The door of a drone's battery bay hooks onto two fixed studs by sliding sideways, and is then locked elsewhere. Design the stud; we use 400 a year.

The door is 2 mm sheet. Its slot is 8.5 mm wide and opens at one end into a 13 mm hole, 11 mm away, through which the stud's outer end must pass. Behind the door is the bay's flange, 2.5 mm aluminium, with a 5.4 mm hole and an M4 clinch nut on its far side; the nut's thread runs from 1.6 to 4.5 mm below the flange's outer face. Behind the nut there is free space.

In a hard sideways landing the battery pushes the door outward with about 70 N at each stud. The door is worked many times a day, outdoors, in fertiliser dust. The stud is fitted from outside with a hand tool and must not loosen.

Three diameters do the work. The head is 12 mm, so it passes the 13 mm hole and laps the 8.5 mm slot by 1.75 mm a side. The shoulder is 8 mm and 2.5 long, which leaves the 2 mm door 0.5 mm to slide even with dirt on it. Below that comes an M4 thread, 6 mm long, which passes right through the nut.

The shoulder matters most. It has to bridge the 5.4 mm hole and seat on the flange itself, or tightening would pull the nut out of the sheet. Its ring of contact is 27 mm2. At 0.7 N m the thread pulls with about 880 N, which makes 32 MPa, and the aluminium bears that. A relief behind the thread lets the shoulder seat fully. Its 2.9 mm neck sets the torque: pull and twist together make about 180 MPa there, and soft 303 may yield from 190 MPa. At 1.5 N m the neck would see about 380 MPa, so don't tighten the stud by feel.

A 2 mm slot in the head takes a screwdriver. Nothing in the stud's shape keeps it from working loose: a plain thread in a plain nut holds by friction alone, and the door rubs and knocks at the head many times a day. So the stud is fitted with medium-strength thread lock on clean threads, and tightened to 0.7 N m while the lock is wet. On stainless steel it cures slowly; leave it a day before the door is hung. The stud is turned complete from 303 bar, which cuts freely and has no plating for the door to rub off. Fertiliser that holds chlorides can pit it where it lies wet; for such work, take 316.

The model, in build123d:

```python
"""Door stud. Its shoulder spans the clinch nut's hole, and seats on 27 mm2 of the bay's flange.
It is fitted with medium-strength thread lock, at 0.7 N m."""

from build123d import *

RELIEF = {4: (2.9, 1.4), 5: (3.7, 1.6)}  # diameter and width of a thread's relief, DIN 76 B
DRIVER_SLOT, DRIVER_DEPTH = 2, 1.5  # for a screwdriver
DOOR_STUD_D, DOOR_STUD_L, DOOR_STUD_HEAD, DOOR_STUD_HEAD_T, DOOR_STUD_M, DOOR_STUD_THREAD = 8, 2.5, 12, 3, 4, 6
CUT = Mode.SUBTRACT


def block(x0, x1, y0, y1, z0, z1, mode=Mode.ADD):
    with Locations(((x0 + x1) / 2, (y0 + y1) / 2, (z0 + z1) / 2)):
        Box(abs(x1 - x0), abs(y1 - y0), abs(z1 - z0), mode=mode)


def outline(corners, plane=Plane.XY):
    """A face through corners (x, y) or (x, y, radius)."""
    points = [c[:2] for c in corners]
    if sum(a[0] * b[1] - a[1] * b[0] for a, b in zip(points, points[1:] + points[:1])) < 0:
        points.reverse()
    face = Face(Wire.make_polygon(points))
    for x, y, r in (c for c in corners if len(c) > 2):
        face = face.fillet_2d(r, [face.vertices().sort_by_distance((x, y, 0))[0]])
    return plane * face


def turned(profile):
    """Revolves a profile of (radius, z) about the z axis."""
    revolve(outline(profile, Plane.XZ), Axis.Z)


def threaded_end(m, shoulder, tip):
    """The profile of a turned thread, from its chamfered tip up through the relief to its shoulder."""
    neck, width = RELIEF[m]
    return [(neck / 2, tip), (m / 2, tip + (m - neck) / 2), (m / 2, shoulder - width), (neck / 2, shoulder - width), (neck / 2, shoulder)]


def driver_slot(d, top):
    block(-d, d, -DRIVER_SLOT / 2, DRIVER_SLOT / 2, top - DRIVER_DEPTH, top, CUT)


DOOR_STUD_TOP = DOOR_STUD_L + DOOR_STUD_HEAD_T
DOOR_STUD_BODY = [(DOOR_STUD_D / 2, 0), (DOOR_STUD_D / 2, DOOR_STUD_L), (DOOR_STUD_HEAD / 2 - 0.4, DOOR_STUD_L), (DOOR_STUD_HEAD / 2, DOOR_STUD_L + 0.4), (DOOR_STUD_HEAD / 2, DOOR_STUD_TOP)]

with BuildPart() as stud:
    turned([(0, -DOOR_STUD_THREAD), *threaded_end(DOOR_STUD_M, 0, -DOOR_STUD_THREAD), *DOOR_STUD_BODY, (0, DOOR_STUD_TOP)])
    driver_slot(DOOR_STUD_HEAD, DOOR_STUD_TOP)

result = stud.part
```
